Outside each track of a 37 kg crawler, one part ties together the outer ends of all axles. Datum: y aft from the body's front, z from the ground.

- Drive bearing holder: 25 mm spigot at y 49, z 78, with M4 screws at y 30 and 68.
- Roller axles, M5 end threads: y 151, 251, 351, 451, z 33.6. Spacers, also M5: y 160, 312, 464, z 73.
- Idler axle, 15 mm: y 543.8, z 61.9. It must slide 20 mm forward and 6 mm aft.
- Tensioner block: two M4 screws at y 500, z 54.4 and 69.4. It pushes forward with up to 265 N.
- Three rubber plugs for 6 mm holes: y 221, 321, 421, z 32.
- Stay inside the track's outline: radius 78 about the drive axis, 62 about the idler, and above z 10.
- Left and right from one drawing if possible.
- Outdoors; 400 a year.

All the interfaces lie in one plane, so a flat plate does it, and a flat plate can be turned over for the other side. It is laser-cut from 6 mm 6061, then drilled, reamed and tapped in a jig, since the bearing holder needs a truer hole than the laser leaves.

Six millimetres gives the M4 threads one and a half diameters. If one idler carries half the robot, 181 N, its round axle presses on the slot's straight flank along a line, with 181 / 2 / 6 = 15.1 N/mm. By Hertz, with 56,600 MPa for steel on aluminium, the peak is √(15.1 × 56,600 / (π × 7.5)) = 190 MPa; 6061-T6 starts to yield under such a line at about 1.67 × 240 = 400 MPa. The slot is 15.4 mm wide and long enough for the 26 mm of travel.

The strip runs from z 25 to z 82, which leaves over 5 mm of metal between the M5 holes and the edges. A boss of 25 mm radius surrounds the drive bearing. The rear end is round, because a square lower corner would reach just outside the track. The lower front corner is cut back. Three 6 mm holes along the lower part take plugs.

The part in FreeCAD (millimetres):

```python
"""Side plate. Its x is the robot's y, its y the height."""

import math
import FreeCAD as App
import Part
from FreeCAD import Vector

SIDES = (1, -1)  # the two signs that place a pair of screws about its middle
CLEAR = {3: 3.4, 4: 4.5, 5: 5.5, 6: 6.6}
PITCH = 12.7
PITCH_LINE = 0.7
BELT_BACK = 3
TREAD = 7
DRIVE_TEETH, IDLER_TEETH, ROLLER_TEETH = 34, 26, 12
DRIVE_Y, SPAN = 49, 494.8
IDLER_Y = DRIVE_Y + SPAN
ROLLER_YS = [151 + 100 * k for k in range(4)]
STANDOFF_YS = [160 + 152 * k for k in range(3)]
STANDOFF_Z = 73
PLATE = 6
PLATE_TOP = 82
PLATE_BOTTOM = 25
PLATE_REAR = 594
PLATE_BOSS = 25
PLATE_PLUGS, PLATE_PLUG_HOLE = [(y - 30, 32) for y in ROLLER_YS[1:]], 6
TENSION_AHEAD, TENSION_AFT, TENSION_SLOT = 20, 6, 15.4  # fully ahead, the idler gives 40 of slack; the belt's rib needs 38 to pass over the teeth
JACK_Y = 506
JACK_BLOCK = (12, 24, 14)
JACK_SCREWS = 15
HOUSING_CIRCLE = 38
HOUSING_PILOT = 25


def pitch_r(teeth):
    return teeth * PITCH / 2 / math.pi


def tip_r(teeth):
    return pitch_r(teeth) - PITCH_LINE


DRIVE_Z, IDLER_Z, ROLLER_Z = (tip_r(n) + BELT_BACK + TREAD for n in (DRIVE_TEETH, IDLER_TEETH, ROLLER_TEETH))
HOUSING_SCREWS = [(s * HOUSING_CIRCLE / 2, 0) for s in SIDES]
SIDE_PLATE_TAPS = [(DRIVE_Y + y, DRIVE_Z + z) for y, z in HOUSING_SCREWS] + [(JACK_Y - JACK_BLOCK[0] / 2, IDLER_Z + s * JACK_SCREWS / 2) for s in SIDES]


def tension_slot():
    r = TENSION_SLOT / 2
    a, b = -TENSION_AHEAD, TENSION_AFT
    return Part.Face(Part.Wire([
        Part.LineSegment(Vector(a, -r, 0), Vector(b, -r, 0)).toShape(),
        Part.Arc(Vector(b, -r, 0), Vector(b + r, 0, 0), Vector(b, r, 0)).toShape(),
        Part.LineSegment(Vector(b, r, 0), Vector(a, r, 0)).toShape(),
        Part.Arc(Vector(a, r, 0), Vector(a - r, 0, 0), Vector(a, -r, 0)).toShape(),
    ]))


def holes(points, diameter):
    return [Part.makeCylinder(diameter / 2, PLATE, Vector(x, y, 0)) for x, y in points]


height, middle = PLATE_TOP - PLATE_BOTTOM, (PLATE_TOP + PLATE_BOTTOM) / 2

# the sloping edge leaves the boss where its line crosses the boss's circle
boss = Vector(DRIVE_Y, DRIVE_Z, 0)
corner = Vector(DRIVE_Y - 15, DRIVE_Z - 20, 0)
heel = Vector(DRIVE_Y + 30, PLATE_BOTTOM, 0)
along = (heel - corner).normalize()
nearest = corner + along * (boss - corner).dot(along)
slope_start = nearest + along * math.sqrt(PLATE_BOSS**2 - (boss - nearest).Length**2)
top_start = Vector(DRIVE_Y + math.sqrt(PLATE_BOSS**2 - (PLATE_TOP - DRIVE_Z)**2), PLATE_TOP, 0)

rear_bottom = Vector(PLATE_REAR - height / 2, PLATE_BOTTOM, 0)
rear_top = Vector(PLATE_REAR - height / 2, PLATE_TOP, 0)
outline = Part.Wire([
    Part.LineSegment(slope_start, heel).toShape(),
    Part.LineSegment(heel, rear_bottom).toShape(),
    Part.Arc(rear_bottom, Vector(PLATE_REAR, middle, 0), rear_top).toShape(),
    Part.LineSegment(rear_top, top_start).toShape(),
    Part.Arc(top_start, Vector(DRIVE_Y - PLATE_BOSS, DRIVE_Z, 0), slope_start).toShape(),
])
plate = Part.Face(outline).extrude(Vector(0, 0, PLATE))

cuts = holes([(DRIVE_Y, DRIVE_Z)], HOUSING_PILOT)
cuts += holes(PLATE_PLUGS, PLATE_PLUG_HOLE)
cuts.append(tension_slot().translated(Vector(IDLER_Y, IDLER_Z, 0)).extrude(Vector(0, 0, PLATE)))
cuts += holes([(y, ROLLER_Z) for y in ROLLER_YS] + [(y, STANDOFF_Z) for y in STANDOFF_YS], CLEAR[5])
cuts += holes(SIDE_PLATE_TAPS, 4)

result = plate.cut(cuts)
Part.show(result)
```
